A hand-turned reduction drive in a microscope's focus knob needs its first intermediate shaft. Heights are from the front face of the carrier plate, z = 0.

- Turn in a reamed 3.00 mm hole through the plate, which is 8 mm thick, and stay in it.
- Carry a driven gear wheel, bore 3.00 mm and 2.5 mm wide, with its inner face at z = 7.1.
- Drive a second wheel: 76 teeth, module 0.3, from z = 3.6 to 6.1, its axis 14.1 mm away.
- Pass 2.1 N at the driving teeth, when the fine knob is turned against the focus stop.
- Behind the plate, stay above z = -10.5: just below, another wheel turns, its rim 2.4 mm from this shaft's axis.
- Run greased, indoors, for years without attention.
- 400 a year.

The centre distance fixes the teeth: 2 × 14.1 / 0.3 = 94, less 76, leaves 18. A pinion that small has a root of only 4.65 mm, so I make it in one piece with its shaft, turned from 303 stainless and then hobbed.

The journal is 2.97 mm for a free fit in the plate. A 4 mm collar lifts the pinion to z = 3.6, and it is thinner than the tooth root, so the hob runs out over it without marking it. The teeth are 3 mm long and cover the wheel's full 2.5 mm. Above them a short 4 mm step sets the driven wheel at 7.1, on a press seat of 3.018 to 3.024 mm (u6, in a bore reamed H7), modelled at 3.021. A 3.05 mm seat would be too thick: 0.05 mm over a 3.00 mm bore is 1.7%, and the wheel is brass, which yields at about 0.3%, so its bore would be stretched or shaved and the wheel could sit out of true. At the tightest, u6 is still 0.8%, so the brass gives for about a millimetre round the bore, but the teeth, over 9 mm out from it, stay true; at the loosest, 0.008 mm, it still holds the wheel's 6 N·mm many times over.

Behind the plate a 2.3 mm groove takes an E-clip, with about 0.15 mm of end float. The tail ends at -9.8. With 2.1 N some 5 mm above the plate, and a quarter of that at the driven wheel, the journal sees less than 6 MPa.

The model, in CadQuery:

```python
"""First planet. A pinion on its arbor, with a seat for a wheel at the given level and a groove for an E-clip"""

from math import acos, cos, degrees, pi, radians, sin, tan
import cadquery as cq

FINE_MODULE = 0.3
FINE_PINION = 18
GEAR_LEVELS = (7.1, 3.6, 0.1)


def polar(r, angle):
    return r * cos(radians(angle)), r * sin(radians(angle))


def teeth(body, module, count, a, b):
    """Cuts 20 degree involute teeth from z = a to b, with a tooth on +x and a backlash of a tenth of the module."""
    pitch = module * count / 2
    base, root, tip = pitch * cos(radians(20)), pitch - 1.25 * module, pitch + 1.1 * module

    def involute(r):
        t = acos(min(base / r, 1))
        return degrees(tan(t) - t)

    def flank(r, side):
        return polar(r, side * (degrees((pi / 2 + 0.1) / count) + involute(r) - involute(pitch)))

    gap = (
        cq.Workplane("XY", origin=(0, 0, a))
        .moveTo(*flank(root, -1))
        .threePointArc(flank(pitch, -1), flank(tip, -1))
        .lineTo(tip + module, 0)
        .lineTo(*flank(tip, 1))
        .threePointArc(flank(pitch, 1), flank(root, 1))
        .close()
        .extrude(b - a)
    )
    for k in range(count):
        body = body.cut(gap.rotate((0, 0, 0), (0, 0, 1), (k + 0.5) * 360 / count))
    return body


z = GEAR_LEVELS[0]

# Outer corners are chamfered by 0.3, or by a third of a short step
edge = 0.3
clip = (2.97 - 2.3) / 2 / 3
collar = (4 - 2.97) / 2 / 3
seat = (4 - 3.021) / 2 / 3

arbor = (
    cq.Workplane("XZ")
    .polyline([
        (0, -9.8),
        (2.97 / 2 - edge, -9.8),
        (2.97 / 2, -9.8 + edge),
        # groove for the E-clip
        (2.97 / 2, -8.7 - clip),
        (2.97 / 2 - clip, -8.7),
        (2.3 / 2, -8.7),
        (2.3 / 2, -8.05),
        (2.97 / 2 - clip, -8.05),
        (2.97 / 2, -8.05 + clip),
        (2.97 / 2, 0.05),
        # collar below the pinion
        (2 - collar, 0.05),
        (2, 0.05 + collar),
        (2, z - 3.5),
        # pinion blank
        (3 - edge, z - 3.5),
        (3, z - 3.5 + edge),
        (3, z - 0.5 - edge),
        (3 - edge, z - 0.5),
        (2, z - 0.5),
        # press seat for the wheel, 3.018 to 3.024 (u6)
        (2, z - seat),
        (2 - seat, z),
        (3.021 / 2, z),
        (3.021 / 2, z + 2.5 - edge),
        (3.021 / 2 - edge, z + 2.5),
        (0, z + 2.5),
    ])
    .close()
    .revolve(360, (0, 0), (0, 1))
)

result = teeth(arbor, FINE_MODULE, FINE_PINION, z - 3.55, z - 0.5)
```
